A 5.8 GHz video transmitter on a small drone's circuit board must be screened from the receiver and gyro near it, over as much of the board's middle as its neighbours leave free; 20,000 covers are needed a year. The board is a 32 mm square standing on one corner, and from its centre there are 4.4 mm grommets 18.0 mm out on both axes and a 2.6 mm square antenna socket at (3.6, 11.3) mm, fed by a track on the surface from under the cover. A frame plate lies 6.6 mm above the board, a 14 x 12 mm rubber pad is stuck on the cover's top, the parts beneath are low surface-mounted ones, and they get warm.

The cover is soldered down, so I choose nickel silver, which takes solder without plating. It is 0.2 mm thick: a die blanks a cross and four walls are folded down.

At 28 x 15 mm, set 0.3 mm toward the antenna, its walls end 1.0 mm inside the board's slanting edges, and its ends clear the grommets by 1.8 mm. The height of 2.2 mm leaves 2.0 mm inside.

Openings must stay small against the 52 mm wavelength. The largest is a notch 2.4 mm wide and 0.7 mm high, which lets the antenna's track out under the rear wall; that is under a twentieth of the wave. The walls stop short of each other, so the corners fold freely and leave slits of about 0.6 mm. Two 1.2 mm vents let out warm air, 9 mm to each side of the middle and so clear of the pad.

CAD program (build123d, mm):

```python
"""Shield can. The origin is the middle of its open underside, 0.3 mm along +y from the board's centre; COAX_AT counts from the board's centre."""

from build123d import *

CAN_W = 28
CAN_L = 15
CAN_H = 2.2
CAN_T = 0.2
CAN_BEND = 0.2
CAN_VENT_D = 1.2
CAN_VENT_X = 9
CAN_RELIEF = CAN_T + CAN_BEND + 0.2
CAN_NOTCH_W, CAN_NOTCH_H = 2.4, 0.7  # lets the antenna's track out under the rear wall
COAX_AT = (3.6, 11.3)
ON_BASE = (Align.CENTER, Align.CENTER, Align.MIN)

with BuildPart() as can:
    for plane, across, along in ((Plane.XZ, CAN_W, CAN_L), (Plane.YZ, CAN_L, CAN_W)):  # two channels, each a pair of folded walls
        with BuildSketch(plane) as channel:
            RectangleRounded(across, 2 * CAN_H, CAN_BEND + CAN_T)
            RectangleRounded(across - 2 * CAN_T, 2 * (CAN_H - CAN_T), CAN_BEND, mode=Mode.SUBTRACT)
            Rectangle(across, CAN_H, align=(Align.CENTER, Align.MAX), mode=Mode.SUBTRACT)
        extrude(channel.sketch, amount=along / 2 - CAN_RELIEF, both=True)
    with Locations((CAN_VENT_X, 0), (-CAN_VENT_X, 0)):
        Hole(CAN_VENT_D / 2)
    with Locations((COAX_AT[0], CAN_L / 2)):
        Box(CAN_NOTCH_W, 4 * CAN_T, CAN_NOTCH_H, align=ON_BASE, mode=Mode.SUBTRACT)

result = can.part
```
